Between a valve's packing nut and its soft packing ring we need a follower that passes on the nut's push and spreads the ring against the bore. Take the packing ring's top face as height zero.

- Packing ring: flat on top from 13.9 mm across outward; inside that a funnel of about 45° narrows to the stem, 1.2 mm deep.
- Neck: bore 17.1 mm at zero, widening slightly upward, ending at 2.3.
- Stem: 11.5 mm, turning and sliding through.
- Nut: its flat roof, with a 12 mm hole, bears at 5.3. It is tightened to 0.6 N m and must be able to follow the packing down by 1.8 mm.

Liquid at 12.4 bar lifts the packing with 156 N; this pressure is allowed up to 21 °C and falls to 3.4 bar, or 43 N, at 148 °C. The follower is normally dry, but any HF, HCl or sulphuric acid that weeps past the packing reaches it, at up to 148 °C. Yearly need: 3,000.

Acid that weeps past the packing meets this part first, so it is natural PFA like a wetted piece, and injection moulded as a simple ring.

A short nose enters the packing's funnel. It is 0.7 mm long and widens from 12.5 to 13.9 mm, so under the nut's push it forces the packing outward against the neck. The funnel is 1.2 mm deep, which leaves 0.5 mm below the nose; it can't bottom before its flanks bear.

The ring stands 5.3 mm high above the packing: 2.3 inside the neck, which guides it, and 3.0 outside. After the full 1.8 mm of take-up 1.2 mm still stands out, so the nut keeps pressing on the follower and its roof doesn't land on the neck.

The bore starts at 11.8 mm, 0.15 clear of the stem all round, so it adds no drag. The outside is 17.0 mm at the packing and 17.1 at the top, free to slide in the neck.

The part in FreeCAD (millimetres):

```python
"""Upper packing. The follower: it enters the neck, and its nose spreads the lower packing against the bore."""

import FreeCAD as App
import Part
from FreeCAD import Vector

GLAND_D = 17
STEM_D = 11.5
RING_BORE = 11.8
FOLLOWER_H = 5.3


def revolved(*outline):
    """A round body from its outline of (diameter, z)."""
    points = [Vector(d / 2, 0, z) for d, z in outline]
    profile = Part.Face(Part.makePolygon(points + [points[0]]))
    return profile.revolve(Vector(0, 0, 0), Vector(0, 0, 1), 360)


result = revolved((RING_BORE, -0.7), (STEM_D + 1, -0.7), (STEM_D + 2.4, 0), (GLAND_D, 0), (GLAND_D + 0.1, FOLLOWER_H), (RING_BORE + 0.12, FOLLOWER_H))
Part.show(result)
```
